Two castors at the front of an indoor robot must tilt together about a lengthwise pivot, so that all wheels stay on uneven tiles. Please design the beam that joins them: 40 a year, one per robot.

Datum: midway between the castors, at the level of their top plates; x across, y along the robot, z up.

- Castors below: swivels at x ±100, trail 30; top plates 77 in x and 67 in y; four M8 each, 61.5 apart in x and 51.5 in y. The lock nuts are 15 across corners.
- Pivot: along y at z 25, through a welded tube of 22 outside diameter and 83 length.
- The fixed yoke that holds the pivot has cheeks 86 apart. Its base lies 3 below the datum, out to x ±50, and stops the swing.
- Free height above: 75.

Worst case is an adult stepping on the nose: 700 N up at each castor. Floors are mopped.

A channel, open at the top, suits this: its web takes the castors and its flanges take the pivot. It is 3 mm S235, laser cut, bent at R3, welded to the tube and powder coated.

The channel is 80 mm wide, which leaves 3 mm to each cheek of the yoke. Inside, the web is flat out to 34 mm, and the nuts need 25.75 + 7.5 = 33.3 mm. The web is 280 mm long, to reach past the castor plates.

Bending is greatest at the pivot, with both castors turned outward: 700 N × 130 mm = 91 N m. There the flanges stand 45 mm high. Even with the 22.2 mm holes taken as empty, the section modulus is about 1,860 mm³, so the stress is 49 MPa. Toward the ends, where the moment fades, they taper to 20 mm. The web's underside meets the yoke's base at 3.4° either way, so no separate stop is needed.

The model, in CadQuery:

```python
"""Rocker."""

import cadquery as cq

SIDES = (-1, 1)
CLEAR = {2: 2.4, 2.5: 2.9, 3: 3.4, 4: 4.5, 5: 5.5, 6: 6.6, 8: 9}  # ISO 273, medium


def pairs(*spots):
    """Each spot on the left and on the right."""
    return [(side * x, y) for x, y in spots for side in SIDES]


STEEL, STEEL_R = 3, 3  # sheet and inner bend radius
CASTOR_X = 100
CASTOR_H = 100
CASTOR_HOLES = pairs((30.75, -25.75), (30.75, 25.75))  # the top plate's 61.5 x 51.5, M8
ROCKER_HALF, ROCKER_W, PIVOT_Z = 140, 80, 125
PIVOT_TUBE = (22, 83)


def trough(width, bottom, radius):
    """A block as long as the rocker, from bottom up to 60, its lower long edges rounded."""
    return (
        cq.Workplane("XY", origin=(0, 0, bottom))
        .box(2 * ROCKER_HALF, width, 60 - bottom, centered=(True, True, False))
        .edges("|X and <Z")
        .fillet(radius)
    )


half, pivot = ROCKER_W / 2, PIVOT_Z - CASTOR_H
channel = trough(ROCKER_W, 0, STEEL_R + STEEL).cut(trough(ROCKER_W - 2 * STEEL, STEEL, STEEL_R))

right = [(ROCKER_HALF + 1, -1), (ROCKER_HALF + 1, 20), (25, pivot + 20)]
side_view = (
    cq.Workplane("XZ")
    .polyline(right + [(-x, z) for x, z in right[::-1]])
    .close()
    .extrude(60, both=True)
    .edges("|Y and >Z")
    .fillet(20)
)

pivot_hole = (
    cq.Workplane("XZ", origin=(0, 0, pivot))
    .circle((PIVOT_TUBE[0] + 0.2) / 2)
    .extrude(half, both=True)
)
castor_holes = (
    cq.Workplane("XY")
    .pushPoints([(side * CASTOR_X + x, y) for side in SIDES for x, y in CASTOR_HOLES])
    .circle(CLEAR[8] / 2)
    .extrude(STEEL)
)

result = channel.intersect(side_view).cut(pivot_hole).cut(castor_holes)
```
